A robot arm stands on a column of 250 mm square tube with 10 mm walls. This part closes the column's top and carries the arm. Take the column's axis as datum, with x pointing away from the work.

The arm's foot is held by four M16 × 35 screws at x ±115, y ±126, through 18 mm of foot. Two 12 mm dowels at x 0, y ±139 place it, and reach 15 mm down. The arm must stand true after every exchange. It tilts the joint by up to 1,960 N m for a moment.

The arm arrives wired. Its cable loop, reaching from x −81 to x 101 and about 30 mm thick, is lowered into the column through this part. Indoor use, 100 a year.

The part is a flat seat with a hole for cables, so I cut it from S235 plate by plasma, 340 × 340 × 20 mm with 25 mm corners. It is welded to the tube. Heat pulls it out of flat, so the top is faced and the threads are cut only afterwards.

The screws enter 17 mm, just over one diameter, and stay inside the 20 mm plate. They stand within 2 mm of the tube's corners, so their pull hardly bends the plate. It is greatest when the arm leans over a corner and one screw holds it across the diagonal: 1,960 / 0.34 = 5.8 kN. The dowel holes are reamed 0.02 mm tight, so the pins stay in the column when the arm lifts off. Outside them 25 mm of plate remains.

The window is 200 × 90 mm with 30 mm corners. The loop isn't centred, so the window is shifted 15 mm to x −85 to 115. Four 6.6 mm holes can hold the bare plate to a machine table. Once it is welded on they open into the tube, so for facing and threading the column itself is clamped.

CAD program (CadQuery, mm):

```python
"""Column head."""

import cadquery as cq

CLEARANCE = {3: 3.4, 4: 4.5, 5: 5.5, 6: 6.6, 8: 9, 10: 11, 12: 13.5, 16: 17.5}
TIGHT = 0.02  # off the dowel holes, so that they grip the pins
DOWEL = (12, 30)  # ISO 2338, diameter and length
COLUMN_HEAD = (340, 340, 20)
HEAD_WINDOW = (200, 90)
HEAD_WINDOW_X = 15
ARM_FOOT_HOLES = [(x, y) for x in (-115, 115) for y in (-126, 126)]
ARM_DOWELS = [(0, -139), (0, 139)]
TOOLING = {"Column head": (90, 90)}


def corners(half, about=(0, 0)):
    return [(about[0] + i * half[0], about[1] + j * half[1]) for i in (-1, 1) for j in (-1, 1)]


def rounded_box(size, r, about=(0, 0)):
    return (
        cq.Workplane("XY", origin=(about[0], about[1], 0))
        .box(*size, centered=(True, True, False))
        .edges("|Z")
        .fillet(r)
    )


result = (
    rounded_box(COLUMN_HEAD, 25)
    .cut(rounded_box((*HEAD_WINDOW, COLUMN_HEAD[2]), 30, (HEAD_WINDOW_X, 0)))
    .faces(">Z")
    .workplane(origin=(0, 0, 0))
    .pushPoints(ARM_DOWELS)
    .hole(DOWEL[0] - TIGHT)
    .pushPoints(ARM_FOOT_HOLES)
    .hole(16)
    .pushPoints(corners(TOOLING["Column head"]))
    .hole(CLEARANCE[6])
)
```
